Two of these plates, face to face, carry the nine rollers of a mecanum wheel 100 mm across and 50 mm wide. The datum is the wheel's axis in the plate's outer face, z towards the wheel's middle.

The roller axes lie 40.5 mm from the wheel's axis, 40 degrees apart and at 45 degrees to it. Each plate holds one end of every roller on an M3 screw, square to the roller. The screw runs through two headed sleeves, which meet inside the roller and are 49.6 mm long together, and clamps the seats of both plates against their heads. The first seat is centred at (40.5, −17.6, 7.4).

A 17.8 mm hub pilot centres the inner plate of each pair. Three M5 × 55 bolts on a 47.5 mm circle clamp both plates against metal between them. Their lock nuts are 5 mm high, and two thread pitches (1.6 mm) must show.

One roller can put 34 N along its axis. Everything turns inside the 100 mm circle. Indoors; 2,000 a year.

Nine seats at 45 degrees would need a costly tool if cast. Cut from 2 mm sheet, they are nine tabs, each bent up 45 degrees, and the bend itself makes them square to the rollers. 5052-H32 takes the 2 mm inside radius.

Each tab is 11 mm wide at its root, and its hole is 6.8 mm beyond the bend. The 34 N gives 34 × 6.8 / (11 × 2²/6) = 32 N/mm² there. The flat part has a saw-tooth outline, so every tooth ends where its tab's bend begins. A 2 mm slot relieves the inner end of each bend.

The bore is 18 mm. Across 50 mm an M5 × 55 would end flush with its lock nut. Spot faces 0.8 mm deep in both plates bring out the 1.6 mm. Three further 5.3 mm holes lie between the bolts.

The part in CadQuery (millimetres):

```python
"""Right-hand plate. Outer face on z = 0; the nine tabs rise toward the middle of the wheel, square to their rollers."""

import math
import cadquery as cq

WHEEL_D = 100
WHEEL_W, PLATE_T = 50, 2
SPOT_FACE_D, SPOT_FACE_DEPTH = 10, 0.8  # under heads and nuts, so that an M5 x 55 stands two pitches out of its lock nut
BOLT_CIRCLE, BOLT_HOLE, BOLT_HOLES, BOLTS = 47.5, 5.3, 6, 3
WHEEL_BORE = 18
ROLLERS, ROLLER_ANGLE = 9, 45
ROLLER_D = 19
ROLLER_L = 46.5
ROLLER_R = (WHEEL_D - ROLLER_D) / 2
SMALL_FLANGE = (10.2, 0.6)
SLEEVE_HEAD_T = 0.8
END_PLAY = 0.3  # of a roller between the heads of its two sleeves; the axle nut takes 0.05 of it
ENTRY_PLAY = 0.2  # of the sleeves between two tabs, until the axle nut draws these up
OVER_BEARINGS = ROLLER_L + 2 * SMALL_FLANGE[1]
SLEEVE_L = (OVER_BEARINGS + END_PLAY) / 2 + SLEEVE_HEAD_T
TAB_GAP = 2 * SLEEVE_L + ENTRY_PLAY
TAB_ROOT_W, TAB_TIP_R, TAB_HOLE, RELIEF_W, TOOTH_LAND = 11, 4.2, 3.2, 2, 2
TAB_OUT = 45  # the tab's outer edge, from the axle
TAB_IN = TAB_OUT - TAB_ROOT_W
BEND_R = 2
TILT = math.radians(ROLLER_ANGLE)
TAB_RISE = WHEEL_W / 2 - PLATE_T - TAB_GAP / 2 * math.cos(TILT)
SETBACK = BEND_R * math.tan(TILT / 2)
TAB_REACH = TAB_RISE / math.sin(TILT) - SETBACK  # from the end of the bend to the hole
BEND_START = TAB_GAP / 2 * math.sin(TILT) - TAB_RISE / math.tan(TILT) - SETBACK


def plate_web():
    """The flat part of a side plate: nine saw teeth, each ending where its tab's bend begins, with a relief under the bend."""
    relief = TAB_IN - RELIEF_W
    tooth = [
        (relief, -BEND_START - TAB_ROOT_W),
        (relief, -BEND_START),
        (TAB_OUT, -BEND_START),
        (TAB_OUT, TOOTH_LAND - BEND_START),
    ]
    outline = []
    for i in range(ROLLERS):
        a = 2 * math.pi * i / ROLLERS
        outline += [(x * math.cos(a) - y * math.sin(a), x * math.sin(a) + y * math.cos(a)) for x, y in tooth]
    web = (
        cq.Workplane("XY")
        .polyline(outline)
        .close()
        .moveTo(0, 0)
        .circle(WHEEL_BORE / 2)
        .polarArray(BOLT_CIRCLE / 2, 0, 360, BOLT_HOLES)
        .circle(BOLT_HOLE / 2)
        .extrude(PLATE_T)
    )
    slot = (
        cq.Workplane("XY")
        .moveTo(relief + RELIEF_W / 2, -BEND_START)
        .slot2D(2 * RELIEF_W, RELIEF_W, 90)
        .extrude(PLATE_T)
    )
    for i in range(ROLLERS):
        web = web.cut(slot.rotate((0, 0, 0), (0, 0, 1), i * 360 / ROLLERS))
    return web


def tab_blank():
    """A tab from the end of its bend (y = 0) to its round tip."""
    eye = cq.Vector(ROLLER_R, -TAB_REACH)

    def tangent_point(x, turn):
        to_root = cq.Vector(x, 0) - eye
        angle = math.atan2(to_root.y, to_root.x) + turn * math.acos(TAB_TIP_R / to_root.Length)
        return eye.x + TAB_TIP_R * math.cos(angle), eye.y + TAB_TIP_R * math.sin(angle)

    inner, outer = tangent_point(TAB_IN, 1), tangent_point(TAB_OUT, -1)
    return (
        cq.Workplane("XY")
        .moveTo(TAB_IN, 0)
        .lineTo(*inner)
        .threePointArc((eye.x, eye.y - TAB_TIP_R), outer)
        .lineTo(TAB_OUT, 0)
        .close()
        .moveTo(eye.x, eye.y)
        .circle(TAB_HOLE / 2)
        .extrude(PLATE_T)
    )


bend_axis = (0, -BEND_START, PLATE_T + BEND_R), (-1, -BEND_START, PLATE_T + BEND_R)
blank = tab_blank().translate((0, -BEND_START, 0)).rotate(*bend_axis, ROLLER_ANGLE)
tab = (
    cq.Workplane("XZ", origin=(0, -BEND_START, 0))
    .moveTo(TAB_IN, 0)
    .rect(TAB_ROOT_W, PLATE_T, centered=False)
    .revolve(ROLLER_ANGLE, (0, PLATE_T + BEND_R), (-1, PLATE_T + BEND_R))
    .union(blank)
)

plate = plate_web()
for i in range(ROLLERS):
    plate = plate.union(tab.rotate((0, 0, 0), (0, 0, 1), i * 360 / ROLLERS))
spot_faces = (
    cq.Workplane("XY")
    .polarArray(BOLT_CIRCLE / 2, 0, 360, BOLTS)
    .circle(SPOT_FACE_D / 2)
    .extrude(SPOT_FACE_DEPTH)
)

result = plate.cut(spot_faces)
```
